The output bearing of a small robot joint sits in a plastic housing and must be held there without play. This piece clamps it from inside the unit. Zero is the front face of the bearing's outer ring; distances run forward.

- Bearing: 31 mm outside. Only the outer ring, beyond 27 mm diameter, may be touched.
- Housing: a recess 46.2 mm across with its floor at -0.6 mm. Six M2 threaded inserts, 4 mm long, lie flush with that floor on a 38 mm circle.
- The plastic must not take any of the clamping force from the bearing.
- A gear cup turns in front, with its floor at 3.1 mm. Its 23 mm boss passes through the middle.
- Tilt of 2.1 N m on the bearing can pull 36 N on one screw.
- Greased, at room temperature; 50 needed each year.

Only 3.1 mm lies between the bearing and the turning cup, so the clamp must be thin and stiff, with nothing standing proud. It is a ring of 6061, 2.7 mm thick, turned with rim and step in one chucking, then drilled, countersunk and anodised teal.

At the rear, a step 31.4 mm across and 0.4 mm deep takes in the bearing's edge and presses on its outer ring. The rim then ends 0.2 mm above the recess floor, so all of the screws' force goes into the bearing. The 27 mm bore keeps off the inner ring and gives the cup's boss 2 mm all round.

The front face lies at 2.3 mm, 0.8 mm from the cup. That rules out raised heads, so six M2 × 6 countersunk screws sit in 4.6 mm sinks and find about 3 mm of thread in the inserts. The 46 mm rim centres the ring in the recess with 0.1 mm a side.

CAD program (FreeCAD, mm):

```python
"""Bearing retainer. z points forward, as in the brief, but z = 0 is the retainer's front face, 2.3 in front of the bearing's outer ring."""

import math

import FreeCAD as App
import Part
from FreeCAD import Vector

OUTPUT_BEARING = (20, 31, 5)  # RAU2005, preloaded crossed rollers that carry the link's tilting moment
OUTPUT_LIP_D = 27
M2_CLEAR = 2.4
LEAD_IN = 0.3
RETAINER_D, RETAINER_T = 46, 2.7
RETAINER_STEP, RETAINER_PLAY = 0.4, 0.2
RETAINER_SCREWS, RETAINER_CIRCLE, RETAINER_SINK_D = 6, 38, 4.6
RETAINER_STEP_D = OUTPUT_BEARING[1] + 2 * RETAINER_PLAY

back = Vector(0, 0, -RETAINER_T)

retainer = Part.makeCylinder(RETAINER_D / 2, RETAINER_T, back)
rim = [e for e in retainer.Edges if abs(e.CenterOfMass.z + RETAINER_T) < 1e-4]
retainer = retainer.makeChamfer(LEAD_IN, rim)
retainer = retainer.cut(Part.makeCylinder(OUTPUT_LIP_D / 2, RETAINER_T, back))
# Step that bears on the bearing's outer ring
retainer = retainer.cut(Part.makeCylinder(RETAINER_STEP_D / 2, RETAINER_STEP, back))

sink_depth = (RETAINER_SINK_D - M2_CLEAR) / 2  # 90 degree countersink
for i in range(RETAINER_SCREWS):
    angle = 2 * math.pi * i / RETAINER_SCREWS
    x = RETAINER_CIRCLE / 2 * math.cos(angle)
    y = RETAINER_CIRCLE / 2 * math.sin(angle)
    retainer = retainer.cut(Part.makeCylinder(M2_CLEAR / 2, RETAINER_T, Vector(x, y, -RETAINER_T)))
    retainer = retainer.cut(Part.makeCone(M2_CLEAR / 2, RETAINER_SINK_D / 2, sink_depth, Vector(x, y, -sink_depth)))

result = retainer
Part.show(result)
```
